Phones and tablets, 110 to 180 mm tall, at least 62 wide and up to 10 thick, rest on and against this part, which is fixed to the front of a robot's upright column. With the datum on the middle of the column's front, level with the part's underside, the column has M3 threads at y ±11.3 and z 15, 80 and 109; between them a bar 14 wide slides in the column, 0.3 behind its front, and carries an upper clamping jaw on a flange that comes forward and moves from z 114.5 upward; a radius of 3.5 under the flange's root reaches down to z 111. The jaw presses with 6 to 15 N, a 12 × 58 × 1 rubber pad goes under the device, and a pupil's hand on the open jaw can push the bar forward with about 320 N near z 111.

Three jobs meet here: backrest, lower jaw and front cover of the sliding bar. One sintered PA12 piece does all three, built on its back.

The plate is 74 wide and 6 thick. A recess 62.6 wide leaves 4 behind a narrow phone and keeps it centred. The lower jaw reaches 23.5 forward and is 7.5 thick. Its lip is 3.5 high, so 2.5 stand above the rubber pad. It is square towards the device and has a 45° ramp in front. Between lip and plate are 11 mm, and 13 in the recess.

A slot 14.6 wide, open at the top, lets the upper jaw's flange through. It begins at z 111, just above the top pair of screws, so the bar's 320 N lands close to them, about 160 N each. That corner still has to be tested.

The model, in FreeCAD:

```python
"""Back plate. With the lower jaw; its back lies on x = 0."""

import math

import FreeCAD as App
import Part
from FreeCAD import Vector

PLAY = 0.3  # a side, between printed pieces that slide or slip together
M3_CLEAR = 3.4
M3_SINK = 6.8
JAW_Z, JAW_W, JAW_T, JAW_R, JAW_REACH = 33, 74, 7.5, 1, 23.5  # the reach counts from the column's front
PLATE_T, PLATE_STEP, PLATE_H, PLATE_R = 6, 2.5, 124, 2.5
PHONE_W = 62
PHONE_H = 111
BED_T = 4  # the back plate behind the phone
LIP_X, LIP_W, LIP_H, LIP_TOP, LIP_BASE = 17, 50, 3.5, 1, 4.5  # a ramped lip on each jaw hooks over the device's edge: it takes 11 thick, 13 in the bed
PAD_T = 1
JAW_SHUT = 3
SLIDER_W = 14
SLIDER_R = 3.5
BUFFER_GIVE = 3
PLATE_SCREWS = [(s * 11.3, z) for z in (15, 80, 109) for s in (-1, 1)]  # above the lower jaw's underside
UPPER_JAW_Z = JAW_Z + JAW_T + 2 * PAD_T + PHONE_H
JAW_DROP = JAW_SHUT + BUFFER_GIVE  # the lowest that the upper jaw comes


def jaw_outline(gap):
    """A jaw from above: it stands before the back plate and reaches into the phone's bed."""
    front, rear, bed = -JAW_REACH, -PLATE_T - gap, -BED_T - gap
    w = JAW_W / 2
    b = PHONE_W / 2 + PLAY - gap
    r = JAW_R
    k = r * (1 - math.sqrt(0.5))  # from the sharp corner to the middle of its arc, along x and y
    sides = Part.makePolygon([
        Vector(front + r, -w, 0),
        Vector(rear, -w, 0),
        Vector(rear, -b, 0),
        Vector(bed, -b, 0),
        Vector(bed, b, 0),
        Vector(rear, b, 0),
        Vector(rear, w, 0),
        Vector(front + r, w, 0),
    ])
    corner_1 = Part.Arc(Vector(front + r, w, 0), Vector(front + k, w - k, 0), Vector(front, w - r, 0)).toShape()
    tip = Part.LineSegment(Vector(front, w - r, 0), Vector(front, r - w, 0)).toShape()
    corner_2 = Part.Arc(Vector(front, r - w, 0), Vector(front + k, k - w, 0), Vector(front + r, -w, 0)).toShape()
    return Part.Face(Part.Wire(sides.Edges + [corner_1, tip, corner_2]))


def jaw_lip(base, way):
    """On the jaw's face at that height, pointing up (1) or down (-1): square towards the device, a ramp in front."""
    y = -LIP_W / 2
    points = [
        Vector(-LIP_X, y, base),
        Vector(-LIP_X, y, base + way * LIP_H),
        Vector(-LIP_X - LIP_TOP, y, base + way * LIP_H),
        Vector(-LIP_X - LIP_BASE, y, base),
    ]
    return Part.Face(Part.makePolygon(points + points[:1])).extrude(Vector(0, LIP_W, 0))


plate = Part.makeBox(PLATE_T, JAW_W, PLATE_H, Vector(-PLATE_T, -JAW_W / 2, PLATE_STEP))
front_edges = [
    e for e in plate.Edges
    if abs(e.CenterOfMass.x + PLATE_T) < 1e-4 and abs(e.BoundBox.ZLength - PLATE_H) < 1e-4
]
plate = plate.makeFillet(PLATE_R, front_edges)

bed_w = PHONE_W + 2 * PLAY
plate = plate.cut(Part.makeBox(PLATE_T, bed_w, PLATE_H, Vector(-BED_T - PLATE_T, -bed_w / 2, PLATE_STEP)))

jaw = jaw_outline(0).extrude(Vector(0, 0, JAW_T))
plate = plate.fuse(jaw).fuse(jaw_lip(JAW_T, 1)).removeSplitter()

slot_w = SLIDER_W + 2 * PLAY
slot_z = UPPER_JAW_Z - JAW_Z - JAW_DROP - SLIDER_R  # the slider's flange comes through here
plate = plate.cut(Part.makeBox(PLATE_T, slot_w, PLATE_H, Vector(-PLATE_T, -slot_w / 2, slot_z)))

for y, z in PLATE_SCREWS:
    head = Vector(-BED_T, y, z)
    plate = plate.cut(Part.makeCylinder(M3_CLEAR / 2, BED_T, head, Vector(1, 0, 0)))
    plate = plate.cut(Part.makeCone(M3_SINK / 2, M3_CLEAR / 2, (M3_SINK - M3_CLEAR) / 2, head, Vector(1, 0, 0)))

result = plate.removeSplitter()
Part.show(result)
```
